I need a rigid link between servo and reducer for the two rotary drives of a wafer robot.

Take the end face of the reducer's hollow input as datum. It is 27 mm across, with a 14 mm H7 bore and three M3 threads, 4.5 mm deep, on a 20.5 mm circle. The servo's 8 mm shaft comes up from below and ends 7.5 mm past that face. Its key is 3 mm wide, stands 5.2 mm from the axis, and runs from 8.5 mm below the face to 5.5 mm above.

The floor of the housing lies 11.5 mm below the face. Once both units are in, the only access is a 5 mm hole in the housing's wall, 3 mm below the face. The servo gives 0.32 N m in both directions, at up to 3000 rpm. Quantity: 40 a year.

At 3000 rpm the hub has to run true, so it centres on the reducer's bore and not on its screws. A 13.99 mm pilot, 2 mm high, enters the 14 mm H7 bore, and the 8 mm shaft bore runs right through it.

The hub is turned and reamed from stainless 304, and the keyway is broached. This steel needs no coating, so pilot and bore keep their sizes. The key carries 0.32/0.004 = 80 N on about 1.2 × 8 mm, or 8 MPa.

The flange is 27 mm across, like the input, and 6 mm thick. With 3 mm screw heads below it, 2.5 mm remains to the housing's floor.

An M3 set screw keeps the shaft from creeping endwise. It lies at mid-thickness, 3 mm below the datum, where the hole in the housing is. It stands halfway between two of the flange screws and 120° from the keyway, so it bears on the round shaft.

CAD program (CadQuery, mm):

```python
"""Input hub."""

import cadquery as cq

CLEAR = {3: 3.4, 4: 4.5, 5: 5.5, 6: 6.6}
LEAD_IN = 0.5  # the usual chamfer

INPUT_SCREWS = (20.5, 3, 60)  # pitch circle, count, start angle
INPUT_PILOT = (13.99, 2)  # in the reducer's bore of 14 H7
INPUT_HUB_D, INPUT_HUB_T, KEYWAY = 27, 6, (3, 5.4)  # DIN 6885: width, height from the axis
HUB_SET_SCREW = (-3, 120)  # height, angle

rim, pilot, top = INPUT_HUB_D / 2, INPUT_PILOT[0] / 2, INPUT_PILOT[1]

# flange and pilot
hub = (
    cq.Workplane("XY")
    .circle(rim)
    .extrude(-INPUT_HUB_T)
    .edges("%CIRCLE")
    .chamfer(0.3)
    .faces(">Z")
    .workplane()
    .circle(pilot)
    .extrude(top)
    .faces(">Z")
    .edges()
    .chamfer(0.3)
)

# keyed bore, with its lead-in
hub = (
    hub.faces(">Z")
    .workplane()
    .hole(8)
    .faces("<Z")
    .edges(cq.selectors.RadiusNthSelector(0))
    .chamfer(LEAD_IN)
)
keyway = (
    cq.Workplane("XY")
    .box(KEYWAY[1], KEYWAY[0], INPUT_HUB_T + top, centered=(False, True, False))
    .translate((0, 0, -INPUT_HUB_T))
)
hub = hub.cut(keyway)

# clearance holes through the flange, for the screws into the reducer's input
across, count, start = INPUT_SCREWS
screws = (
    cq.Workplane("XY", origin=(0, 0, -INPUT_HUB_T))
    .polarArray(across / 2, start, 360, count)
    .circle(CLEAR[3] / 2)
    .extrude(INPUT_HUB_T)
)
hub = hub.cut(screws)

# set screw
height, angle = HUB_SET_SCREW
set_screw = (
    cq.Workplane("YZ", origin=(2, 0, height))
    .circle(3 / 2)  # M3
    .extrude(12)
    .rotate((0, 0, 0), (0, 0, 1), angle)
)
hub = hub.cut(set_screw)

result = hub
```
